- A grip for one finger at each side of a 1U server, to draw it out of the rack.
- Pull: 150 N straight forwards. It isn't used for lifting.
- Sits on the front of a steel ear, 1.5 mm thick and 32 mm high. Datums: the ear's front face, the chassis side, the ear's centre line.
- The ear has two 3.4 mm holes, 11 mm each side of the centre line and 7 mm from the chassis. M3 screws come through from behind and reach 6.5 mm beyond its front face.
- An M5 screw with a 10 mm washer sits on the centre line, 14.05 mm from the chassis, and must stay open to a screwdriver.
- The rack door leaves 43 mm ahead of the ear.
- Touched by bare hands, indoors. 120,000 a year.

A closed loop lets one finger pull on the centre line, so both screws share the load. The loop stands 36 mm ahead of the ear and is 32 mm wide, with an opening 21 mm across for the finger.

It is 6 mm thick, and so lies 4 to 10 mm from the chassis. The washer reaches down to 9 mm, so the two feet stand 13.5 mm apart and let it sit between them. The screwdriver passes above the loop.

Zinc die casting gives the rounded shape in one shot. The parting runs through the middle, with 1.5° of draft each way and 1 mm radii for the hand. Pockets are cored in the legs on the chassis side. The feet are tapped M3 to 7.6 mm, deeper than the screws reach, and the outside is painted light grey. Even taken as a simple beam across the loop, the 5.5 mm ring sees less than 40 MPa.

CAD program (CadQuery, mm):

```python
"""Handle. Origin between its feet, on the parting plane; the loop points to -y."""

import math

import cadquery as cq

T = 1.2
DRAFT = 1.5
EAR_W = 32
HANDLE_L = 36
HANDLE_T = 6
HANDLE_RING = 5.5
HANDLE_GAP = 13.5
HANDLE_R = 1
HANDLE_NECK, HANDLE_EYE = 6, 15
HANDLE_X = 11
HANDLE_THREAD = 3
POCKET_X, POCKET_Y, POCKET_D, POCKET_DEPTH = 12.7, 11.5, 3.4, 4.5
TAP_DEPTH, TAP_DRILL, DRILL_DEPTH = 7.6, 2.5, 8.5
tapped = True

outside, centre = EAR_W / 2, EAR_W / 2 - HANDLE_L
inside = outside - HANDLE_RING
turn = ((HANDLE_GAP / 2 + inside) / 2, -(HANDLE_NECK + HANDLE_EYE) / 2)
diagonal = outside * math.sqrt(0.5)

handle = (
    cq.Workplane("XY")
    .moveTo(0, centre - outside)
    .threePointArc((diagonal, centre - diagonal), (outside, centre))
    .lineTo(outside, T)
    .lineTo(HANDLE_GAP / 2, T)
    .lineTo(HANDLE_GAP / 2, -HANDLE_NECK)
    .tangentArcPoint(turn, relative=False)
    .tangentArcPoint((inside, -HANDLE_EYE), relative=False)
    .lineTo(inside, centre)
    .tangentArcPoint((0, centre - inside), relative=False)
    .mirrorY()
    .extrude(HANDLE_T / 2, taper=DRAFT)
    .faces(">Z")
    .edges("not >Y")
    .fillet(HANDLE_R)
)

# flat feet
handle = handle.cut(
    cq.Workplane("XY").box(2 * EAR_W, 2 * T, 2 * HANDLE_T, centered=(True, False, True))
)
handle = handle.mirror("XY", union=True)

# cored pockets on the chassis side
pockets = (
    cq.Workplane("XY", origin=(0, 0, -HANDLE_T / 2))
    .pushPoints([(-POCKET_X, -POCKET_Y), (POCKET_X, -POCKET_Y)])
    .circle(POCKET_D / 2)
    .extrude(POCKET_DEPTH, taper=2 * DRAFT)
)
handle = handle.cut(pockets)

if tapped:
    handle = (
        handle.copyWorkplane(cq.Workplane("ZX"))
        .pushPoints([(0, -HANDLE_X), (0, HANDLE_X)])
        .cboreHole(TAP_DRILL, HANDLE_THREAD, TAP_DEPTH, DRILL_DEPTH)
    )

result = handle
```
